The two jaws of a hand seamer turn on this pivot. Positions are measured from the seat under its head.

- Two jaw eyes, each 4.4 mm thick with an 8.0 mm bore, lie face to face; they swing about 12° against each other.
- Each outer side has a round seat 18 mm across.
- A bought M6 lock nut, 7 mm high with a nylon ring, goes on the far side. It sets the side play to 0.03 mm and must be able to take up wear later.
- On the head's side a latch sweeps across 3.2 mm above the seat.
- Load: 4.0 kN across the axis where the eyes meet, 100,000 times.
- Oiled, not sealed; rain and grit. Ordinary spanners only.
- 20,000 a year.

A thread in the bore would wear it, so the bolt has a plain shank as its bearing and steps down to M6 beyond it. The shank is 7.88 mm, which leaves 0.12 mm in the bores. Across its 49 mm², 4.0 kN is 82 MPa of shear.

The shank is 8.0 mm long in 8.8 mm of jaw. Its step stays 0.8 mm inside the second eye, so the nut always meets the jaw first and can follow wear. That eye still bears on 3.6 mm of shank, at about 140 MPa.

The hexagon head is 10 mm across flats, as on the nut, and only 2.7 mm high, so the latch clears it by 0.5 mm. At 17 mm under the head, the thread passes right through the nut.

It is cold headed from 23MnB4 wire, with a rolled thread and relief, then hardened, nickel plated and baked.

The part in OpenSCAD (millimetres):

```openscad
// Jaw bolt. A hexagon shoulder bolt: its plain shank is the pivot, and steps down to the thread; origin under the head.

$fn = 96;

LOBE_THICK = 4.4;
PIVOT_HOLE = 8;  // for stepped shanks, in the ISO 7379 size that goes with M6
SHANK_UNDER = 0.12;
HEAD_CHAMFER = 0.5;
RELIEF = 1.3;  // the thread's relief is so many pitches wide, and as many under its diameter
TAKE_UP = 0.8;

// M6
d = 6;
pitch = 1;
flats = 10;

high = 2.7;  // a low head, for the latch to pass over
shoulder = 2 * LOBE_THICK - TAKE_UP;
long = 17;

point = 0.6 * pitch;
relief = RELIEF * pitch;
shank = (PIVOT_HOLE - SHANK_UNDER) / 2;

// A bolt head before its hexagon is trimmed, as [radius, z]: the chamfer's cone, carried down to the seat.
function head_profile(flats, high) =
    let (top = 0.47 * flats, slope = (flats / sqrt(3) - top) / HEAD_CHAMFER)
    [[top + slope * high, 0], [top, high], [0, high]];

module hexagon() {
    translate([0, 0, -long])
        cylinder(h = 2 * long, r = flats / sqrt(3), $fn = 6);
}

module bolt() {
    intersection() {
        rotate_extrude()
            polygon(concat(
                [
                    [0, -long],
                    [d / 2 - point, -long],
                    [d / 2, point - long],
                    [d / 2, -shoulder - relief],
                    [(d - relief) / 2, -shoulder - relief],
                    [(d - relief) / 2, -shoulder],
                    [shank, -shoulder],
                    [shank, 0]
                ],
                head_profile(flats, high)
            ));
        hexagon();
    }
}

bolt();
```
